Six hydraulic cylinder joints per machine need a pin, so 360 a year, all the same.

The cylinder's eye is 20 mm wide with a 16 mm bore. It sits between two 8 mm lugs, 21 mm apart, bored 16.3 mm. Outside the first lug there is always a 3 mm washer or plate; outside the second there is room for a 1 mm shim ring. Counted from the washer's outer face, the stack is therefore 41 mm with the shim. The lugs are welded, so it varies a little.

A cylinder can push with 6.3 kN. The eye rocks slowly by a few degrees, without grease, in dust and rain. Fitters must be able to pull the pin in the field with hand tools.

Strength is no problem. In double shear, 6,300 N on two sections of 199 mm² gives 16 MPa. Bending between the lugs adds about 76 MPa. Plain steel would carry that, but the eye rocks on the pin dry, at 20 MPa of bearing pressure, so I choose tempered 42CrMo4 for its harder surface, and zinc plate it.

The pin is 15.9 mm in diameter and slides through both bores. A head of 24 x 5 mm rests on the washer. At the other end a groove takes a standard 12 mm retaining clip, which a screwdriver removes. The groove starts at 41.3 mm, so a full stack has 0.3 mm of play, and the shim is picked to suit the welded lugs. Past the groove are 4.65 mm of pin with a chamfer that finds the bores.

Everything is turned from one end in a single chucking.

The part in CadQuery (millimetres):

```python
"""Cylinder pin."""

import cadquery as cq

PIN_D = 16
LUG_T = 8
LUG_GAP = 21

PIN_GRIP, CLIP_GROOVE = LUG_GAP + 2 * LUG_T + 4.3, (12, 1.35)  # for a DIN 6799 12 clip; a shim ring under it is picked to suit the welded lugs
CYLINDER_PIN = [(PIN_D - 2, PIN_GRIP + 6), (PIN_D - 0.1, PIN_GRIP + 5), (PIN_D - 0.1, 0), (24, 0), (24, -5)]

# (diameter, z) corners, closed along the axis
corners = [(0, CYLINDER_PIN[0][1]), *CYLINDER_PIN, (0, CYLINDER_PIN[-1][1])]
pin = (
    cq.Workplane("XZ")
    .polyline([(d / 2, z) for d, z in corners])
    .close()
    .revolve(360, (0, 0, 0), (0, 1, 0))
)

d, wide = CLIP_GROOVE
groove = (
    cq.Workplane("XY", origin=(0, 0, PIN_GRIP))
    .circle(PIN_D / 2)
    .circle(d / 2)
    .extrude(wide)
)

result = pin.cut(groove)
```
